- Leads seepage from a round drip tray into a hose of 4 mm bore. Datum: the tray's underside and central axis.
- Tray: brass, floor at 4 mm height, rising to the wall in a 5 mm radius that starts 15 mm from the axis.
- The tube fits a 5.1 mm hole through that corner. Its centreline passes 17.5 mm from the axis at 5 mm height, and runs outwards and down at 22 degrees from vertical.
- A pump cover of 15.5 mm radius lies 4 to 8 mm below the tray.
- The tip may be up to 35 mm from the axis.
- A tugged hose pulls 30 N sideways at the tip.
- The tray must drain to its floor. 300 a year, fresh water.

I cut it from C260 brass tube, 5 mm outside and 3 mm inside. That stretches a 4 mm hose and leaves 0.05 mm all round in the tray's hole, a good gap for silver solder. Tray and tube are then plated together.

The upper end is mitred 20 degrees to lie near the tray's curved corner. The lowest edge of its bore then comes level with the floor, so no puddle stays behind.

From the middle of the mouth it is 27 mm long. The 22 degree lean carries it past the cover with nearly 3 mm to spare, and the tip ends about 28 mm from the axis. A 30 N tug there bends the tube with at most 30 x 24.5 = 735 N mm, or 69 MPa at the tray. That is acceptable even after soldering has softened the brass. Two shallow grooves near the chamfered tip help the hose to grip.

CAD program (CadQuery, mm):

```python
"""Drain tube. From the middle of its mitred end, which lies near the tray's curved corner."""

import cadquery as cq

END = 0.5
DRAIN_D = 5
DRAIN_BORE = 3
DRAIN_L = 27
DRAIN_MITRE = 20
DRAIN_GROOVES, DRAIN_GROOVE_R, DRAIN_GROOVE_T = (4.5, 8.5), 1.5, 0.25

tube = (
    cq.Workplane("XY", origin=(0, 0, -DRAIN_L))
    .circle(DRAIN_D / 2)
    .extrude(DRAIN_L + DRAIN_D)
    .faces("<Z")
    .chamfer(END)
    .faces("<Z")
    .workplane()
    .hole(DRAIN_BORE)
)

mitre = (
    cq.Workplane("XY")
    .box(4 * DRAIN_D, 4 * DRAIN_D, 4 * DRAIN_D, centered=(True, True, False))
    .rotate((0, 0, 0), (0, 1, 0), DRAIN_MITRE)
)

grooves = (
    cq.Workplane("XZ")
    .pushPoints([(DRAIN_D / 2 + DRAIN_GROOVE_R - DRAIN_GROOVE_T, z - DRAIN_L) for z in DRAIN_GROOVES])
    .circle(DRAIN_GROOVE_R)
    .revolve(360, (0, 0, 0), (0, 1, 0))
)

result = tube.cut(mitre).cut(grooves)
```
